Design the carriage body for the bottom axis of a cantilever robot. It runs on balls inside a steel U-rail. Datum: middle of the body, heights from the rail's base.

- Rail: channel 64 mm wide, floor at 13; central trough 30 wide, floor at 6; walls end at 31.
- Balls: 6 mm, one row a side at y ±31.6, height 22. End caps turn them back 9 mm further in. The caps take M3 screws at y ±17.5, height 33, each through a hollow dowel 4.46 mm across that reaches 2 mm into the body.
- Ball screw: 15 mm, axis at height 23. Its nut is a cylinder 25.98 × 56 mm with a keyway underneath, halfway along (12 × 3.1 mm, 1 mm deep), and must be removable.
- Saddle: rests at height 46; M6 screws at x −55, −9 and 55, y ±23; 4 mm dowels at (−35, 23) and (35, −23), which stand out 5 mm.
- Side seals: on the faces at y ±30; M2 screws at x −44, 0 and 44, height 39.
- Loads: 60 Nm roll, 30 Nm yaw, 25 Nm pitch, 2,150 N peak thrust.
- Fine dust; 100 a year.

Roll wants many balls, and yaw and pitch a long base, so the body is 134 mm long. The roll puts 60 / 0.0632 = 950 N on a row, shared by about 20 balls.

The grooves need a hard skin on a tough core: 16MnCr5, milled, carburised at the grooves and ground. Each groove is a Gothic arch of 3.12 mm flank radius that touches a ball at 45°, so one row a side takes load in every direction. Its ends are eased over 3 mm. The balls return through 6.4 mm bores.

The nut slips into a 26 mm bore from one end, against a floor. A set screw from below keys it, and an M28 × 1 thread takes a clamping ring. Under the nut's bore 3 mm of steel remains, under the ring's thread 2 mm, and the belly runs 1 mm clear of the trough.

On top, 0.5 mm deep strips leave separate pads, so less area is ground. One dowel has a hole and the other a slot, which allows for growth in hardening.

The part in FreeCAD (millimetres):

```python
"""Block 86 long. The list of sizes also serves other pieces of the axis; this part uses only some of them."""

import math
import FreeCAD as App
import Part
from FreeCAD import Vector

KK86 = dict(
    size=86, model="86", axis=23,
    rail_w=86, rail_h=31, channel_w=64, floor=13, trough_w=30, trough_z=6, ledge_z=19,
    first_hole=70, rows=46, rail_bolt=6,
    end_bolt=5, end_bolt_at=(37, 11.5),
    ball=6, ball_at=(31.6, 22), ball_return=9, balls=27, guide_d=5, wire=0.8,  # balls: in one circuit
    body=70, top=46, top_w=60, block_w=62.4, belly_w=27, relief_w=30, table=46, table_bolt=6, table_depth=12,
    table_x=(-23, 23), accessory_x=0, flag_x=17, dowel_x=10,
    cap=9, cap_bolt=3, cap_bolt_l=16, cap_bolt_at=(17.5, 33), nipple=4, nipple_z=39, nipple_out=9, plug_l=6, lip_w=7, lip_bolts_x=(-16, 16), lip_bolt_z=39,
    screw=15, lead=10, track_r=1.6,
    nut_d=26, nut_l=56, ring=(28, 6), key_l=4,
    fixed=(10, 26, 8), support=(8, 19, 6), clip=(6, 12, 0.7), spigot=2, spacer=(14, 5), locknut=(18, 8), stub=(8, 49),
    cover=(40, 19, 32), cover_t=5, cover_bolt_l=12, cover_bolt_at=(16.5, 6), bumper=(12, 13.5), bumper_at=(26, 37),
    housing_l=87, housing_w=84, housing_z=(0.5, 53), flange_z=-7, wall=21, flange=11, window_w=62, window_z=(3, 42), window_r=8.5,
    lid_bolt=4, lid_y=36, plate_t=13, plate_z=(0.5, 45),
    coupling=(38, 42, 13), coupling_x=35, clamp_bolt=(4, 12), clamp_at=(12.5, 4),
    frame=60, pilot=50, motor_pcd=70, motor_bolt=5, shaft=(14, 30), motor_flange=10, motor_plate=0)
KK86_LONG = KK86 | dict(model="86 long", body=134, balls=48, table_x=(-55, -9, 55), accessory_x=23, flag_x=-15, dowel_x=35, lip_bolts_x=(-44, 0, 44))
CONFORMITY, PRELOAD = 0.52, 0.004  # a flank's radius to the ball's diameter; how much larger the graded balls are than their grooves
RETURN_PLAY = 0.4
ENTRY = 0.2
BLOCK_GAP, BELLY_R = 1, 1  # under the block
RELIEF, ACCESSORY_W = 0.5, 12  # depth of the strips between the pads of a block's top, and width of the cross strip
LIP_BOLT = 2
SLEEVE = {2.5: 4, 3: 4.5}
SLEEVE_IN = 2
RING_SUNK = 0.5
KEY = 3
DOWEL = 4
DOWEL_OUT = 5.2
DOWEL_PLAY = 0.02
DOWEL_SLOT_W, DOWEL_SLOT_L = 4.04, 1  # the slot for the second dowel of a pair, and its length between centres
LEAD_IN = 0.5
PITCH = {2: 0.4, 2.5: 0.45, 3: 0.5, 4: 0.7, 5: 0.8, 6: 1, 8: 1, 10: 1, 12: 1, 22: 1, 28: 1}  # from M8 on, fine threads
POINT_ANGLE = 140
UP = Vector(0, 0, 1)
DOWN = Vector(0, 0, -1)
RIGHT = Vector(1, 0, 0)
SIDES = (1, -1)


def turned(outline, way, at):
    """Solids of revolution from half an outline of (radius, depth) points, that start at the points "at" and run along "way"."""
    points = [Vector(r, 0, z) for r, z in outline]
    solid = Part.Face(Part.makePolygon(points + points[:1])).revolve(Vector(0, 0, 0), UP, 360)
    turn = App.Rotation(UP, way)
    return [solid.transformed(App.Placement(Vector(*point), turn).toMatrix()) for point in at]


def section(d, depth, drill, drill_depth, counterbore=None):
    """Half of the hole's outline, as (radius, depth)."""
    r, core = d / 2, drill / 2
    mouth = [(r, 0)]
    if counterbore:
        mouth = [(counterbore[0] / 2, 0), (counterbore[0] / 2, counterbore[1]), (r, counterbore[1])]
    return [(0, 0), *mouth, (r, depth), (core, depth), (core, drill_depth),
            (0, drill_depth + core / math.tan(math.radians(POINT_ANGLE / 2)))]


def tapped(size, depth, way, at, counterbore=None):
    pitch = PITCH[size]
    return turned(section(size, depth, size - pitch, depth + 2 * pitch, counterbore), way, at)


def dowel_seats(hole, slot):
    """What goes over a pair of dowels: a reamed hole, and a slot in line with it, which takes up what hardening and warmth do to their pitch."""
    d = DOWEL + DOWEL_PLAY
    seat = turned(section(d, DOWEL_OUT, round(d - 0.2, 1), DOWEL_OUT + 0.5), DOWN, [hole])
    r, l = DOWEL_SLOT_W / 2, DOWEL_SLOT_L / 2
    outline = Part.Wire([
        Part.LineSegment(Vector(-l, -r, 0), Vector(l, -r, 0)).toShape(),
        Part.Arc(Vector(l, -r, 0), Vector(l + r, 0, 0), Vector(l, r, 0)).toShape(),
        Part.LineSegment(Vector(l, r, 0), Vector(-l, r, 0)).toShape(),
        Part.Arc(Vector(-l, r, 0), Vector(-l - r, 0, 0), Vector(-l, -r, 0)).toShape()])
    along = App.Rotation(RIGHT, Vector(*slot) - Vector(*hole))
    cutter = Part.Face(outline).extrude(DOWN * DOWEL_OUT)
    return seat + [cutter.transformed(App.Placement(Vector(*slot), along).toMatrix())]


def pair(x, y, z):
    return [(x, side * y, z) for side in SIDES]


def mirrored(half):
    """A whole outline from its right half."""
    return [*half, *[(-y, z) for y, z in reversed(half)]]


def groove(k, x, y, z):
    """Cutter for a ball groove: a Gothic arch, whose four flanks touch a ball at 45 degrees."""
    radius = CONFORMITY * k["ball"]
    touch = (k["ball"] - PRELOAD) / 2 * math.cos(math.radians(45))
    offset = radius * math.cos(math.radians(45)) - touch
    tip = math.sqrt(radius ** 2 - offset ** 2) - offset
    right, top = Vector(x, y + tip, z), Vector(x, y, z + tip)
    left, bottom = Vector(x, y - tip, z), Vector(x, y, z - tip)
    outline = Part.Wire([
        Part.Arc(right, Vector(x, y + touch, z + touch), top).toShape(),
        Part.Arc(top, Vector(x, y - touch, z + touch), left).toShape(),
        Part.Arc(left, Vector(x, y - touch, z - touch), bottom).toShape(),
        Part.Arc(bottom, Vector(x, y + touch, z - touch), right).toShape()])
    return Part.Face(outline).extrude(RIGHT * k["body"])


k = KK86_LONG

end, r = k["body"] / 2, k["nut_d"] / 2
belly, under = k["trough_z"] + BLOCK_GAP, k["floor"] + BLOCK_GAP

half = [(k["belly_w"] / 2, belly), (k["belly_w"] / 2, under), (k["block_w"] / 2, under), (k["block_w"] / 2, k["rail_h"]),
        (k["top_w"] / 2, k["rail_h"]), (k["top_w"] / 2, k["top"]), (k["relief_w"] / 2, k["top"]), (k["relief_w"] / 2, k["top"] - RELIEF)]
profile = [Vector(-end, y, z) for y, z in mirrored(half)]
block = Part.Face(Part.makePolygon(profile + profile[:1])).extrude(RIGHT * k["body"])
corners = [e for e in block.Edges
           if abs(abs(e.CenterOfMass.y) - k["belly_w"] / 2) < 0.01 and abs(e.CenterOfMass.z - under) < 0.01]
block = block.makeFillet(BELLY_R, corners)

block = block.cut([groove(k, *point) for point in pair(-end, *k["ball_at"])])

# Eases both ends of both grooves, so that the balls come under load gradually
entries = [Part.makeCone(k["ball"] / 2 + ENTRY, k["ball"] / 2 - ENTRY, k["ball"], Vector(*point), Vector(-side, 0, 0))
           for side in SIDES for point in pair(side * end, *k["ball_at"])]
block = block.cut(entries)

block = block.cut(Part.makeBox(ACCESSORY_W, k["top_w"], RELIEF,
                               Vector(k["accessory_x"] - ACCESSORY_W / 2, -k["top_w"] / 2, k["top"] - RELIEF)))
block = block.removeSplitter()

# table screws, accessory screws and dowels
holes = tapped(k["table_bolt"], k["table_depth"], DOWN, [point for x in k["table_x"] for point in pair(x, k["table"] / 2, k["top"])])
holes += tapped(3, 5, DOWN, pair(k["accessory_x"], k["table"] / 2, k["top"] - RELIEF))
holes += dowel_seats((-k["dowel_x"], k["table"] / 2, k["top"]), (k["dowel_x"], -k["table"] / 2, k["top"]))

# ball returns
bore = (k["ball"] + RETURN_PLAY) / 2
mouth = bore + 0.3
holes += turned([(0, 0), (mouth, 0), (bore, 0.3), (bore, k["body"] - 0.3), (mouth, k["body"]), (0, k["body"])],
                RIGHT, pair(-end, k["ball_at"][0] - k["ball_return"], k["ball_at"][1]))

# cap screws and side seal screws
for side in SIDES:
    holes += tapped(k["cap_bolt"], 7, Vector(-side, 0, 0), pair(side * end, *k["cap_bolt_at"]), (SLEEVE[k["cap_bolt"]], SLEEVE_IN))
    holes += tapped(LIP_BOLT, 5, Vector(0, -side, 0), [(x, side * k["top_w"] / 2, k["lip_bolt_z"]) for x in k["lip_bolts_x"]])
block = block.cut(holes)

# screw passage
block = block.cut(Part.makeCylinder((k["screw"] + 1) / 2, k["body"], Vector(-end, 0, k["axis"]), RIGHT))

# The nut's track is a cartridge, keyed and clamped in a slip fit, not ground into the block
ring_d, ring_l = k["ring"]
nut_start = RING_SUNK + ring_l - end  # from the block's middle; the lock ring lies between here and the block's end at -x
thread_r, thread_l = ring_d / 2, RING_SUNK + ring_l + 2
core = thread_r - PITCH[ring_d] / 2
run_out, floor = thread_l + 4 * PITCH[ring_d], end + nut_start + k["nut_l"]
seat = [(0, 0), (thread_r, 0), (thread_r, thread_l), (core, thread_l), (core, run_out), (r, run_out + LEAD_IN), (r, floor), (0, floor)]
block = block.cut(turned(seat, RIGHT, [(-end, 0, k["axis"])]))

# nut's key
key_at = nut_start + k["nut_l"] / 2
block = block.cut(Part.makeCylinder(KEY / 2, k["axis"] - r - belly + 0.5, Vector(key_at, 0, belly)))

result = block.removeSplitter()
Part.show(result)
```
